- The work surface on top of a hospital delivery cart. Cups stand on it, and staff lean on it with up to 200 N.
- Datum: the cart's centre, on the metal sheet below; x runs to the rear.
- It lies in a rim opening of 548.6 × 488.6 mm, with corners of R76.3 at the rear and R4.3 at the front. Its top is flush with the rim, 9 above the sheet.
- Foam pads 3 high carry it, with free spans up to 160 and overhangs up to 70.
- A turning flange of Ø58 passes through at (-157, 142). It carries a disc of Ø134, 1.5 above the top, which covers the gap round it; a foam ring of Ø76 between sheet and work surface keeps spills from running down there.
- The sheet has Ø4.5 holes, reached only from below, at (-200, -190), (-20, -190), (200, -190), (-200, 50), (20, 50) and (200, 190).
- Wiped daily with disinfectant; no dirt traps on top.
- 50 a year.

The surface has to survive disinfectant and stay free of screw heads, so I take solid phenolic laminate and hold it from below. The 9 mm less the pads' 3 leaves 6 mm of thickness. At a 70 mm overhang, 200 N on a strip 100 wide gives 200 × 70 / (100 × 6² / 6) = 23 MPa, well within what the laminate bears.

It is routed face down, so outline, hole and pockets come from one side in one clamping. The outline is 548 × 488 with corners of R76 and R4, which leaves 0.3 all round. The Ø62 hole clears the turning flange by 2.

Threads cut in 6 mm of laminate would be short and weak. Six blind pockets, Ø10.1 and 4.2 deep, take bonded metal nuts instead, and 1.8 mm of laminate stays closed above them. Each nut is Ø10 and 4 high, over a flange of Ø16 that stands on the sheet. The flange is 3 high like the pads, so the screws can't squeeze the foam and draw the surface below the rim.

The model, in build123d:

```python
"""Deck. It lies loose on its pads, drawn down by six screws. A bead of silicone closes the gap round it; here the gap is left open. z = 0 is its underside, 3 above the sheet"""

from build123d import *

LENGTH = 580
WIDTH = 520
NOSE_R, TAIL_R = 14, 92  # corners of the rims in plan
PROUD = 16
DECK_T = 6
DECK_SCREWS = [(-200, -190), (-20, -190), (-200, 50), (20, 50), (200, -190), (200, 190)]  # from below
DECK_POCKET = (10.1, 4.2)
J1_X = -157
J1_Y = 142
SPIGOT_D = 60
SUB = Mode.SUBTRACT
DOWN = (Align.CENTER, Align.CENTER, Align.MAX)
NZ = (0, 0, -1)


def on_z(points, z):
    return [(a, b, z) for a, b in points]


def facing(points, out):
    """Places at the points, with their z along out."""
    return [Plane(origin=p, z_dir=out).location for p in points]


def bore(points, out, d, deep):
    with Locations(*facing(points, out)):
        Cylinder(d / 2, deep, align=DOWN, mode=SUB)


def plan(inset, corner=None):
    """The cabinet's outline, drawn in by inset."""
    with BuildSketch(mode=Mode.PRIVATE) as s:
        Rectangle(LENGTH - 2 * inset, WIDTH - 2 * inset)
        fillet(s.vertices().group_by(Axis.X)[-1], TAIL_R - inset)
        fillet(s.vertices().group_by(Axis.X)[0], corner or (20 - inset if inset else NOSE_R))
    return s.sketch.face()


with BuildPart() as p:
    extrude(plan(PROUD), amount=DECK_T)
    with Locations((J1_X, J1_Y)):
        Hole(SPIGOT_D / 2 + 1)
    bore(on_z(DECK_SCREWS, 0), NZ, *DECK_POCKET)

result = p.part
```
